Design the right-hand wall of a clear cleanroom organizer with three rows of compartments. Heights are from the wall's mid-height and depths from its front edge. Top and base panels receive it on floors at ±199.75 mm, and a back panel on a floor 187 mm deep. Two shelves, 4.5 mm thick, meet it at ±67 mm, with their ends 3.5 mm from the wall's outer face. Three label strips, 4.5 mm thick and 15.5 mm high, end flush with the front at centre heights of -76, 58 and 192 mm. Three triangular rods with 6 mm legs have their square corners 186.3 mm deep at -68.95, 65.05 and 199.05 mm, the legs running forward and down. Strips and rods end 4.2 mm from the outer face. The wall carries about 65 N downward, must drain charge by way of the base's lacquered edges to a grounded mat and is wiped with isopropyl alcohol; 200 are needed yearly.

About 65 N is little for a wall of this size. In 4.5 mm PVC, with no help from the shelves, it would buckle at π² × 3,000 × 1,420 / 399.5² = 260 N. The sheet is clear with dissipative faces, like a window that doesn't hold charge.

Those faces don't take cement, so each piece that ends on the inner face gets a routed floor at the depth where it ends. The shelves sit in two dados 1 mm deep and 4.9 mm wide, which run the full depth and carry them as ledges. Strips and rods are only bonded at their ends, so shallow lands of 0.3 mm do.

The strip lands have a round lower end, as the cutter leaves it, and run up into the shelf dado or the wall's top edge. The rod lands are bands cut at 45°, with about 0.14 mm beyond the rod's sloping face.

All cuts are on the inner face, so the router needs one set-up. The outline is a plain 187 × 399.5 mm rectangle with square edges, since all but the front one are bonded too.

The shelf dados part the dissipative layer on the inner face into three fields, and the cut front edge is bare PVC. Left so, none of the three would drain. Once the case is cemented, that edge therefore gets a clear dissipative lacquer over its full height, brushed just round onto both faces to touch their layers and carried across the seam onto the base's lacquered edge. It is a lacquer of about 1 million ohm a square that withstands isopropyl alcohol when cured. The edge is 399.5 / 4.5 = 89 squares long, so the way down from its top adds about 89 million ohm.

The model, in OpenSCAD:

```openscad
// Right side. Inner face up, top edge at +y, front edge at x = 93.5.
// The origin is the middle of the inner face.
// Once the case is cemented, dissipative lacquer on the front edge joins the
// fields that the shelf dados part, and leads on to the base.

$fn = 96;

ROWS = 3;
CUBBY = 129.5;  // inside width and height; the label strip lowers the entry to 115
DEPTH = 190.5;  // takes a 25-slot boat, 143 long
SHEET = 4.5;  // bought within 0.2
LABEL_EDGE = 19;  // 3/4 in: a label strip with the panel edge above it
ROD_LEG = 6;  // triangular rod
DADO_DEPTH = 1;
LAND_DEPTH = 0.3;
PLAY = 0.2;  // at each flank; the cement fills it flush
PITCH = CUBBY + SHEET;
HEIGHT = ROWS * PITCH + SHEET;
DADO = SHEET + 2 * PLAY;
SEAT = SHEET - DADO_DEPTH;  // sheet left under a dado
STEP = DADO_DEPTH - LAND_DEPTH;
PANEL_DEPTH = DEPTH - SEAT;
SIDE_HEIGHT = HEIGHT - 2 * SEAT;
DIVIDER_HEIGHT = CUBBY + 2 * DADO_DEPTH;
STRIP_HEIGHT = LABEL_EDGE - SEAT;
ROD_LAND = STEP + ROD_LEG + PLAY;
ROD_CLIP = STEP + ROD_LAND;  // the corner that a rod takes of the wall in each row
ROD_HEEL = 2 * STEP - PLAY;  // the part of that corner behind the rod
STRIP_OFFSET = (PANEL_DEPTH - SHEET) / 2;
STRIP_RISE = (DIVIDER_HEIGHT - STRIP_HEIGHT) / 2;
eps = 0.01;  // overlap of the cutters

// n copies along y, a pitch apart and centred
module column(n) {
    for (i = [0 : n - 1])
        translate([0, (i - (n - 1) / 2) * PITCH]) children();
}

// cuts a profile into the inner face
module recess(depth) {
    translate([0, 0, -depth]) linear_extrude(depth + eps) children();
}

module strip_land() {
    hull()
        for (y = [-STRIP_HEIGHT / 2, STRIP_HEIGHT / 2])
            translate([0, y]) circle(d = DADO);
}

// runs out past the panel edges along its own flanks
module rod_land() {
    polygon([
        [-eps, -ROD_HEEL - eps],
        [-eps, -ROD_CLIP - eps],
        [ROD_CLIP + eps, eps],
        [ROD_HEEL + eps, eps]
    ]);
}

difference() {
    translate([-PANEL_DEPTH / 2, -SIDE_HEIGHT / 2, -SHEET])
        cube([PANEL_DEPTH, SIDE_HEIGHT, SHEET]);

    // dados for the shelves
    recess(DADO_DEPTH)
        column(ROWS - 1)
            square([PANEL_DEPTH + 2 * eps, DADO], center = true);

    // lands for the ends of the strips and rods
    recess(LAND_DEPTH)
        column(ROWS) {
            translate([STRIP_OFFSET, STRIP_RISE]) strip_land();
            translate([-PANEL_DEPTH / 2, DIVIDER_HEIGHT / 2]) rod_land();
        }
}
```
